The front wall of a beach robot's body, between two side panels. People stand before it to start and reset the machine.

From the middle of the wall's lower edge:

- The side panels are 2 mm aluminium and meet the wall 300 mm to each side, turned back by 15°. Along their foot runs a 45° chamfer, 27 mm in and 27 mm down, which must continue across the front.
- The wall's upper edge is 162 mm up. A hinged cover closes there on a foam strip, 12 mm wide, which needs a level, flat seat.
- Three 22 mm push buttons and one pilot lamp of the same size, worked with gloves on.
- Someone may lean on it or push a button with 100 N.
- Rain, salt and thrown sand; it's the most visible face.
- 30 a year.

The panel is folded from 2 mm 5052 aluminium, the same as the side panels, so the three can be welded into one shell and coated together. It is 599 mm wide, which leaves a gap at each side for the weld: 0.5 mm at the outer face, closing to nothing at the inner one, because the side panels' square-cut edges are turned by 15°.

The top is bent inward by 20 mm as a seat for the foam. With a 5 mm inside radius the bend uses up 7 mm, and 13 mm stays flat for the 12 mm strip. The lower edge is bent back at 45° to carry on the chamfer. The two bends also stiffen the wall along both long edges, where a flat sheet would give under a hand. The lower flange's ends are mitred to meet the side panels' chamfers. The seat's ends are only clipped, by 6 mm at the free edge, as the side panels have no flange beside it.

Four 22.3 mm holes sit in a row at 96 mm pitch, centred, 88 mm up. That leaves about 70 mm between fittings, enough for a gloved finger.

CAD program (CadQuery, mm):

```python
"""Nose panel. X points forward, Y to the left, Z up; the middle of the wall's lower edge is at (600, 0, 400)."""

import math
import cadquery as cq

COVER_T = 2  # aluminium panels, covers and boxes
PANEL_R = 5
CORNER_X = 520
NOSE_X = 600
BODY_Y, NOSE_Y = 600, 300
FLOOR_Z = 373
WALL_Z = 400
SEAM_Z = 628
LIP_Z = 647
DECK_Z = 770
DECK_X = 370
CHAMFER = WALL_Z - FLOOR_Z
FRONT_SLOPE = math.atan2(DECK_Z - LIP_Z, CORNER_X - DECK_X)
CORNER_TURN = math.atan2(NOSE_X - CORNER_X, BODY_Y - NOSE_Y)
NOSE_DROP = (NOSE_X - CORNER_X) * math.tan(FRONT_SLOPE)
RIM = 20  # flanges that carry the seals
BUTTON_HOLE, BUTTON_PITCH, BUTTON_Z = 22.3, 96, 488
NOSE_SEAM = 0.25  # half the weld gap at each side of the nose panel


def flange(z, up, angle, reach, half, mitre):
    """The flange on the wall's edge at height z, bent back by angle, with its bend; mitre shortens its free edge at both ends.
    up is 1 for the upper edge and -1 for the lower one."""
    a = math.radians(angle)
    setback = (COVER_T + PANEL_R) * math.tan(a / 2)
    root = half - mitre * setback / reach
    axis_x = -(COVER_T + PANEL_R)
    bend = (
        cq.Workplane("XY", origin=(NOSE_X, 0, z - up * setback))
        .moveTo(-COVER_T / 2, 0)
        .rect(COVER_T, 2 * root)
        .revolve(angle, (axis_x, 0, 0), (axis_x, -up, 0))
    )
    plane = cq.Plane(
        origin=(NOSE_X, 0, z),
        xDir=(-math.sin(a), 0, up * math.cos(a)),
        normal=(math.cos(a), 0, up * math.sin(a)),
    )
    flat = (
        cq.Workplane(plane)
        .polyline([(setback, -root), (reach, mitre - half), (reach, half - mitre), (setback, root)])
        .close()
        .extrude(-COVER_T)
    )
    return bend.union(flat)


def make_nose_panel():
    half = NOSE_Y - 2 * NOSE_SEAM
    low, high = WALL_Z, SEAM_Z - NOSE_DROP
    # The wall's flat part ends where the bends begin
    bottom = low + (COVER_T + PANEL_R) * math.tan(math.radians(45 / 2))
    top = high - (COVER_T + PANEL_R)
    wall = (
        cq.Workplane("YZ", origin=(NOSE_X, 0, 0))
        .moveTo(0, (bottom + top) / 2)
        .rect(2 * half, top - bottom)
        .pushPoints([((k - 1.5) * BUTTON_PITCH, BUTTON_Z) for k in range(4)])
        .circle(BUTTON_HOLE / 2)
        .extrude(-COVER_T)
    )
    rim = flange(high, 1, 90, RIM, half, 6)
    chamfer = flange(low, -1, 45, CHAMFER * math.sqrt(2), half, CHAMFER * math.tan(CORNER_TURN / 2))
    return wall.union(rim).union(chamfer)


result = make_nose_panel()
```
